A floor robot rests its nose on one small trailing roller.
- The roller turns on a fixed steel pin, 3 mm across, whose centre is 11 mm above the floor.
- Taken from the pin's middle, the fork's legs stand 6.4 mm to each side, and its roof is 12 mm above.
- The fork swivels freely about an upright axis 6 mm ahead of the pin, also while the robot turns on the spot.
- Speed: 0.29 m/s.
- Load: a few newtons in use, up to 65 N when a hand presses on the robot's front edge.
- It runs without grease, on hard floors and rugs, among dust, hair and some water, and must not mark the floor.
- Yearly need: 100,000.

Pin height fixes the diameter at 22 mm, which leaves 1 mm under the fork's roof. I make it 12 mm wide, 0.4 mm clear of each leg.

PA6 runs dry on steel and wears well. The bore is 3.2 mm, and 65 N on 3 × 12 mm is only 1.8 MPa.

The tread is crowned, 1.6 mm lower at its edges. It touches the floor near its middle, so it scrubs less when the fork swivels.

A solid roller would be thick in the middle and sink as it cools. Ring-shaped recesses from both sides leave a 1.6 mm web, a hub and a rim. The mould parts at the crown, so both halves release without slides. The price is a parting line and a gate on the running surface, which must be trimmed flush.

CAD program (build123d, mm):

```python
"""Caster roller, about the pin's middle; the pin lies along z."""

from build123d import *

DRAFT = 0.6
ROLLER_D = 22
ROLLER_W = 12
ROLLER_PIN = 3


def discs(points, d):
    with BuildSketch() as s:
        with Locations(*points):
            Circle(d / 2)
    return s.sketch


def polygon(*corners):
    with BuildSketch() as s:
        Polygon(*corners, align=None)
    return s.sketch


def prisms(outlines, z0, z1, draft=DRAFT, on=Plane.XY, r=0):
    """Solids that have the outlines at z0 and draw in by the draft toward z1, where their edges are rounded with r."""
    faces = [f for s in (outlines if isinstance(outlines, list) else [outlines]) for f in s.faces()]
    faces = [f if f.normal_at().Z > 0 else -f for f in faces]
    rise = (0, 0, abs(z1 - z0))
    solids = [Solid.extrude_taper(f, rise, draft) if draft else Solid.extrude(f, rise) for f in faces]
    if r:
        solids = [s.fillet(r, max(s.faces(), key=lambda f: abs(f.center().Z)).edges()) for s in solids]
    return [on.offset(z0) * (s if (s.center().Z > 0) == (z1 > z0) else s.mirror(Plane.XY)) for s in solids]


def pocket(outlines, z0, z1, draft=DRAFT, on=Plane.XY, r=0):
    """Feature: cuts the sketches from their mouth at z0 to their floor at z1, with draft; r rounds the floor's corners."""
    add(prisms(outlines, z0, z1, draft, on, r), mode=Mode.SUBTRACT)


def holes(points, d, z0, z1, on=Plane.XY):
    """Feature: plain cored holes."""
    pocket(discs(points, d), z0, z1, 0, on)


def turned(*corners, arc=360):
    """A profile (r, z) revolved about z."""
    with BuildPart() as p:
        revolve(Plane.XZ * polygon(*corners), Axis.Z, arc)
    return p.part


half, r = ROLLER_W / 2, ROLLER_D / 2
with BuildPart() as p:
    with BuildSketch(Plane.XZ):
        with BuildLine():
            ThreePointArc((r - 1.6, -half), (r, 0), (r - 1.6, half))
            Polyline((r - 1.6, half), (0, half), (0, -half), (r - 1.6, -half))
        make_face()
    revolve(axis=Axis.Z)
    for s in (1, -1):
        add(turned((3.2, s * half), (3.4, s * 0.8), (r - 3, s * 0.8), (r - 2.8, s * half)), mode=Mode.SUBTRACT)
    holes([(0, 0)], ROLLER_PIN + 0.2, -half, half)

result = p.part
```
